The spindle of a laboratory turntable runs in two sealed 6004 ball bearings (20 x 42 x 12) in one housing. This part keeps their outer rings apart.
- The housing's bore is 42 mm and 56 deep above its lip. Both bearings lie in it, and the upper one must end flush with the housing's top, where washers hold it.
- The outer rings' side faces reach from 34.5 to 42 mm in diameter. The seals inside them must stay free.
- A second sleeve, 25 mm across and also 32 long, turns with the spindle inside this one. A nut on the spindle clamps it between the inner rings.
- The weight of the turntable and its loaded rack, up to 200 N, can pass from the upper ring through this part to the lower one.
- It must drop into the bore by hand.
- Dry, indoors, 600 a year.

Length is the size that counts: 56 less two bearings of 12 leaves 32 mm. It must also match the inner sleeve's length within 0.02 mm: if the two differ by more than the bearings' end play, the nut or the washers press the balls hard against their races. Both ends are faced square, since they set the bearings' alignment.

I turn it from aluminium. The outside is 41.9 mm, 0.1 under the bore, so it slides in by hand without rattling far. The inside is 37 mm, which keeps it on the outer ring's face and 6 mm clear of the turning sleeve on each side. That leaves a wall of 2.45 mm and about 300 mm² of section, so 200 N gives 0.7 MPa; steel would add nothing. The outer edges are broken by 0.3 mm, so that they don't catch as the sleeve goes into the bore.

The model, in CadQuery:

```python
"""Outer spacer."""

import cadquery as cq

HOUSING_Z = (-20, 38)
BIG_BEARING, LIP = (20, 42, 12), 2  # 6004
SPACER_L = HOUSING_Z[1] - HOUSING_Z[0] - LIP - 2 * BIG_BEARING[2]


def turned(points):
    """Revolves a section of (radius, z) about z."""
    return cq.Workplane("XZ").polyline(points).close().revolve(360, (0, 0), (0, 1))


def ring(inner, outer, low, high, edge=0.3):
    """Section of a ring with its outer edges broken."""
    return [(inner, low), (outer - edge, low), (outer, low + edge), (outer, high - edge), (outer - edge, high), (inner, high)]


spacer = turned(ring(18.5, BIG_BEARING[1] / 2 - 0.05, 0, SPACER_L))

result = spacer
```
